- Side plate that turns a robot's forearm with its elbow shaft.
- Datum: elbow axis; x along the forearm, z up; depth from the inner face outward.
- Shaft: hexagon 34 mm across flats, corners rounded to 3.2 mm, from depth 11 to 19.
- The gearbox doesn't turn with the plate. Its 58 mm boss reaches depth 10; its 114 mm drum ends 1 mm short of the inner face.
- Forearm block on the inner face: M6 threads at x = 125 and 143, z = 1 and 59.
- Camera post's barrel, inside: six M4 threads on a 26 mm circle at (120, 88), one of them toward +x.
- Spare accessory seat: the same circle at (52, 86), threaded M4.
- Junction box outside: M4 at (16.6, 16.5), (-23.3, -2.0) and (-11, 23.6).
- A flat cover sheet closes the outside.
- Torque up to 320 N m. Outdoors. 30 a year.

The hexagon decides the material. It is only 8 mm deep, because the gearbox's boss takes the first 11. At 320 N m the flats see about 320 MPa near their corners: 320,000 / (6 x 8 x 7.95² / 3). 7075-T6 stands that and 6061 doesn't.

Round the boss I cut a 60 mm recess, 1 mm clear all round. The body is a pear, 19 mm thick, from the shaft to the block's screws. Between them a pocket leaves a 1.5 mm skin inside and a rim that carries the torque. Fourteen M3 threads along the rim hold the cover.

The M6 heads are sunk 12 mm, with 7 mm of metal under them. Their bores set the pear's corner round (138, 55), which has a radius of 14 mm. With 12 mm, the wall would be 0.35 mm thick at (143, 59) and 0.8 mm at (125, 59), and 12 mm high, which the cutter would tear. 14 mm leaves at least 2.3 mm there; the thinnest wall is the 1.9 mm at (143, 1), which can be milled. The cover's designer is asked for the same 14 mm corner.

The four stainless M6 screws don't hold the torque by friction. Each would have to grip with 320,000 / (4 x 30.4) = 2,630 N; clamped with about 7 kN, at a friction of 0.15, it gives 1,050 N. Alone, they would let the plate slip by the 0.3 mm of play round each screw, 0.6 degrees each way. So two 8 mm dowels carry the torque, at (134, 9) and (134, 51), through the plate and 12 mm into the block. They stand 42 mm apart, and each takes 320,000 / 42 = 7,620 N. That is 152 MPa of shear in the dowel and a mean pressure of 79 MPa in the aluminium block, which both stand. The dowels are hardened stainless pins, 8 m6 x 30 mm, and end 1 mm under the cover. Their holes are reamed to H7 and kept free of paint, which leaves at most 0.01 mm of play. The block's designer is asked for the same two holes, to take 12 mm of pin.

The camera post and the spare seat weigh little on the plate, so it thins to 5 mm there. The junction box's threads go through into the recess. Milling from plate does it all, and paint protects it.

The model, in build123d:

```python
"""Left elbow cheek. Here y is up, and the finished plate's depth runs from the inner face at z = 0 toward -z."""

import math
from functools import cache
from types import SimpleNamespace
from build123d import *

FORE_DROOP = 25
PITCH = {2.5: 0.45, 3: 0.5, 4: 0.7, 5: 0.8, 6: 1, 8: 1.25}
CLEAR = {2.5: 2.9, 3: 3.4, 4: 4.5, 5: 5.5, 6: 6.6, 8: 9}
COUNTERBORE = {3: 6.2, 4: 7.5, 5: 9, 6: 10.5, 8: 13.5}
ARM = SimpleNamespace(size=32, ring_d=110, ring_t=14, pcd=100, screw=5, cup_d=81, length=42, hub_d=46, hub_t=5,
                      collar_z=-4.5, places=(-9.5, 8.5), grams=(430, 130, 330), ratio=160, ratings=(281, 484),  # permitted mean and repeated peak torque
                      worm_at=(38, -12), worm_places=(-30, 17), end=-54, drum=114, seat=-3.5, proud=5)
WRIST = SimpleNamespace(size=17, ring_d=60, ring_t=6.5, pcd=54, screw=3, first=11.25, cup_d=43, length=26.5, hub_d=28, hub_bore=12, hub_t=2.3, hub_pcd=20, hub_screws=6,
                        collar_d=34, collar_z=-7, spigot=23, wheel_pcd=29, bearing="6702", places=(-14, 2), grams=(70, 20, 60),
                        ratio=100, ratings=(51, 70),
                        teeth=44, face=6, rim=37, wheel_grams=41, worm_at=(30, 3), worm_bearing="698", worm_places=(-27, 38), motor_x=90,
                        cap_screws=[(-11, 8), (11, -8)], cap_screw=3, end=-31)
SHAFT_HEX = 21
CHEEK_Y = 41
CHEEK_T = 14
DRIVE_HEX = 34
HEX_R = 3.2
DRIVE_Z = 47
BOSS_D = 58
FORE_UP = WRIST.worm_at[0]
HORN_T = 5
ROOT_SCREWS = [(x, FORE_UP + z) for x in (125, 143) for z in (-29, 29)]
ROOT_DOWELS, ROOT_DOWEL = [(134, FORE_UP + z) for z in (-21, 21)], 8
POST_FOOT, HORN_AT, HORN_PCD, HORN_SCREWS = (120, 88), (52, 86), 26, 6
PEAR = [(0, 0, 45), (128, -3, 22), (138, 55, 14)]
PEAR_SCREWS = [(-39, 0), (-26, 29), (-26, -29), (6, 39), (6, -38), (48, 46), (48, -31), (88, 53), (88, -24), (128, -17), (144, 30), (27, -35), (68, -28), (108, -21)]
BOX_SCREWS = [(-22, 8), (22, 8), (0, 26)]
X, Y, Z = Vector(1, 0, 0), Vector(0, 1, 0), Vector(0, 0, 1)


def polar(r, angle, about=(0, 0)):
    return about[0] + r * math.cos(math.radians(angle)), about[1] + r * math.sin(math.radians(angle))


def ring_of(pcd, count, start=0, about=(0, 0)):
    return [polar(pcd / 2, start + 360 * k / count, about) for k in range(count)]


def face_of(arcs):
    """A sketch through (start, middle or None, end) arcs, which straight lines join."""
    edges = []
    for (a, mid, b), (following, _, _) in zip(arcs, arcs[1:] + arcs[:1]):
        if mid is not None:
            edges.append(Edge.make_three_point_arc(a, mid, b))
        if (following - b).length > 1e-6:
            edges.append(Edge.make_line(b, following))
    face = Face(Wire(edges))
    return Sketch([face if face.normal_at().Z > 0 else -face])


def outline(points, radius=0):
    """A polygon with round corners; a third number on a point is its own radius."""
    arcs = []
    for before, here, after in zip(points[-1:] + points[:-1], points, points[1:] + points[:1]):
        p, r = Vector(*here[:2]), here[2] if len(here) > 2 else radius
        u, v = (Vector(*before[:2]) - p).normalized(), (Vector(*after[:2]) - p).normalized()
        half = math.radians(u.get_angle(v)) / 2
        leg = r / math.tan(half)
        arcs.append((p + u * leg, p + (u + v).normalized() * (r / math.sin(half) - r) if r else None, p + v * leg))
    return face_of(arcs)


def wrap(circles):
    """The outline of a band drawn anticlockwise round circles (x, y, r)."""
    normals = [math.degrees(math.atan2(b[1] - a[1], b[0] - a[0]) - math.acos((a[2] - b[2]) / math.dist(a[:2], b[:2]))) for a, b in zip(circles, circles[1:] + circles[:1])]
    return face_of([tuple(Vector(*polar(c[2], start + (end - start) % 360 * f, c)) for f in (0, 0.5, 1)) for c, start, end in zip(circles, normals[-1:] + normals[:-1], normals)])


def disc(d, at=(0, 0)):
    return Sketch([Face(Wire.make_circle(d / 2, Plane((*at, 0))))])


def hexagon(flats, radius=0):
    return outline(ring_of(flats / math.cos(math.pi / 6), 6), radius)


def spot(way, level, point):
    """A point of a face square to that axis: (y, z) across x, (x, z) across y, (x, y) across z."""
    u, v = point
    return Vector(level, u, v) if way.X else Vector(u, level, v) if way.Y else Vector(u, v, level)


def facing(at, way):
    """A place at that point whose z looks along way."""
    way = Vector(way)
    return Plane(at, x_dir=X if abs(way.X) < 1e-9 else Y if abs(way.Y) < 1e-9 else Z, z_dir=way).location


def pad(sketch, way, start, end, mode=Mode.ADD):
    plane = Plane.YZ.offset(start) if way.X else Plane.XZ.offset(-start) if way.Y else Plane.XY.offset(start)
    faces = [plane * f for s in (sketch if isinstance(sketch, list) else [sketch]) for f in s.faces()]
    extrude(faces, amount=end - start, dir=way, mode=mode)


def pocket(sketch, way, start, end):
    pad(sketch, way, start, end, Mode.SUBTRACT)


def drill(way, level, points, d, depth, lead=0):
    """Holes from the face that looks along way, with a lead-in chamfer if asked for."""
    with Locations(*[facing(spot(way, level, p), way) for p in points]):
        Cylinder(d / 2, depth, align=(Align.CENTER, Align.CENTER, Align.MAX), mode=Mode.SUBTRACT)
        if lead:
            Cone(d / 2, d / 2 + lead, lead, align=(Align.CENTER, Align.CENTER, Align.MAX), mode=Mode.SUBTRACT)


def tap(way, level, points, m, depth):
    """Blind threads, with the core hole running two pitches further."""
    drill(way, level, points, m, depth)
    drill(way, level, points, round(m - PITCH[m] + 0.01, 1), depth + 2 * PITCH[m])


def counterbore(way, level, points, m, depth, sink):
    drill(way, level, points, CLEAR[m], depth)
    drill(way, level, points, COUNTERBORE[m], sink)


def hub_thickness(driven):
    return CHEEK_T + ARM.proud * driven


def cheek_hub(driven):
    """A driven cheek takes the elbow shaft's large hexagon, over the gearbox's boss; one on the shaft's other end takes a small hexagon."""
    if driven:
        pad(disc(BOSS_D + 3), Z, CHEEK_T, hub_thickness(driven))
        pocket(disc(BOSS_D + 2), Z, 0, DRIVE_Z + ARM.proud - CHEEK_Y)
    else:
        pocket(disc(62) - disc(34), Z, 3, CHEEK_T)
    pocket(hexagon(DRIVE_HEX, HEX_R) if driven else hexagon(SHAFT_HEX), Z, 0, hub_thickness(driven))


def box_screws():
    """Where the junction box is screwed on, in the forearm's coordinates."""
    return [polar(math.hypot(x, z), math.degrees(math.atan2(z, x)) + FORE_DROOP) for x, z in BOX_SCREWS]


def elbow_cheek(driven):
    thick = hub_thickness(driven)
    pad(wrap(PEAR + [(*POST_FOOT, 20), (*HORN_AT, 19)]), Z, 0, HORN_T)
    pad(wrap(PEAR), Z, HORN_T, thick)
    pocket(wrap([(43, -19, 8), (109, -7, 8), (109, 44, 8), (43, 32, 8)]), Z, 1.5, thick)
    cheek_hub(driven)
    counterbore(Z, thick, ROOT_SCREWS, 6, thick, thick - CHEEK_T + 7)
    tap(Z, thick, PEAR_SCREWS, 3, 7.5)
    drill(Z, HORN_T, ring_of(HORN_PCD, HORN_SCREWS, 0, POST_FOOT), CLEAR[4], HORN_T)
    drill(Z, HORN_T, ring_of(HORN_PCD, HORN_SCREWS, 0, HORN_AT), 4, HORN_T)


@cache
def make_left_elbow_cheek():
    with BuildPart() as cheek:
        elbow_cheek(True)
        drill(Z, hub_thickness(True), box_screws(), 4, CHEEK_T)
        drill(Z, hub_thickness(True), ROOT_DOWELS, ROOT_DOWEL, hub_thickness(True))  # reamed to H7; the dowels take the torque to the forearm's block
        mirror(about=Plane.XY, mode=Mode.REPLACE)
    return cheek.part


result = make_left_elbow_cheek()
```
